- Drives a toy drone's rotor gear from a small motor, reducing speed 5.33 times.
- Motor: plain steel shaft, 1.0 mm, which stands 3.4 mm out of the motor's face. That face is 9 mm from the rotor's axis, and the two axes meet at a right angle.
- Rotor gear: a crown gear with 48 teeth, module 0.3, pressure angle 20°. Its teeth lie 7.0 to 7.95 mm from the rotor's axis. Measured from the motor's axis, they end at 1.2 mm and their roots are at 1.85 mm.
- Torque up to 1.2 mN m; about 43,000 rpm at full throttle.
- No lubrication; outdoor dust and damp.
- 800,000 a year.

The ratio fixes the teeth: 48 / 5.33 = 9. So small a gear at such speed, running dry, suits moulded acetal, which slides well and hardly swells in damp.

Nine teeth of standard form would be cut away at the root, so the profile is shifted outward by 0.35 module. This thickens the teeth and reduces the undercut. The tip radius of 1.71 mm clears the crown's roots by 0.14 mm, and the root radius of 1.08 mm clears its tooth ends by 0.12 mm.

The bore is 0.97 mm, a 0.03 mm press on the plain shaft, with 0.6 mm of wall under the teeth. The mesh uses only 0.95 mm of width, but I make the pinion 3 mm long for grip. At 1.2 mN m the shaft's surface carries 2.4 N over 9.4 mm², or 0.25 MPa. It ends flush with the shaft and 0.4 mm short of the motor.

The model, in CadQuery:

```python
"""Pinion."""

import math
import cadquery as cq

MOTOR_SHAFT = 1
MODULE = 0.3
PINION_TEETH = 9
PINION_SHIFT = 0.35
PINION_WIDTH = 3
PINION_PRESS = 0.03


def polar(r, degrees):
    return r * math.cos(math.radians(degrees)), r * math.sin(math.radians(degrees))


def involute(angle):
    return math.tan(angle) - angle


def pinion_half_angle(r):
    """Half the angle that a tooth of the pinion takes up at the radius r."""
    pressure, pitch_r = math.radians(20), MODULE * PINION_TEETH / 2
    thick = MODULE * (math.pi / 2 + 2 * PINION_SHIFT * math.tan(pressure))
    return thick / (2 * pitch_r) + involute(pressure) - involute(math.acos(min(pitch_r * math.cos(pressure) / r, 1)))


pitch_r, step = MODULE * PINION_TEETH / 2, 360 / PINION_TEETH
root, tip, base = pitch_r - MODULE * (1.25 - PINION_SHIFT), pitch_r + MODULE * (0.85 + PINION_SHIFT), pitch_r * math.cos(math.radians(20)) + 0.01
flank = [(r, math.degrees(pinion_half_angle(r))) for r in (root, base, (base + tip) / 2, tip)]

profile = cq.Workplane("XY").moveTo(*polar(root, -flank[0][1]))
for k in range(PINION_TEETH):
    rising, falling = ([polar(r, k * step + way * a) for r, a in flank] for way in (-1, 1))
    profile = (
        profile.lineTo(*rising[1])
        .threePointArc(rising[2], rising[3])
        .lineTo(*falling[3])
        .threePointArc(falling[2], falling[1])
        .lineTo(*falling[0])
    )
    if k < PINION_TEETH - 1:
        profile = profile.lineTo(*polar(root, (k + 1) * step - flank[0][1]))

pinion = (
    profile.close()
    .moveTo(0, 0)
    .circle((MOTOR_SHAFT - PINION_PRESS) / 2)
    .extrude(PINION_WIDTH)
)

result = pinion
```
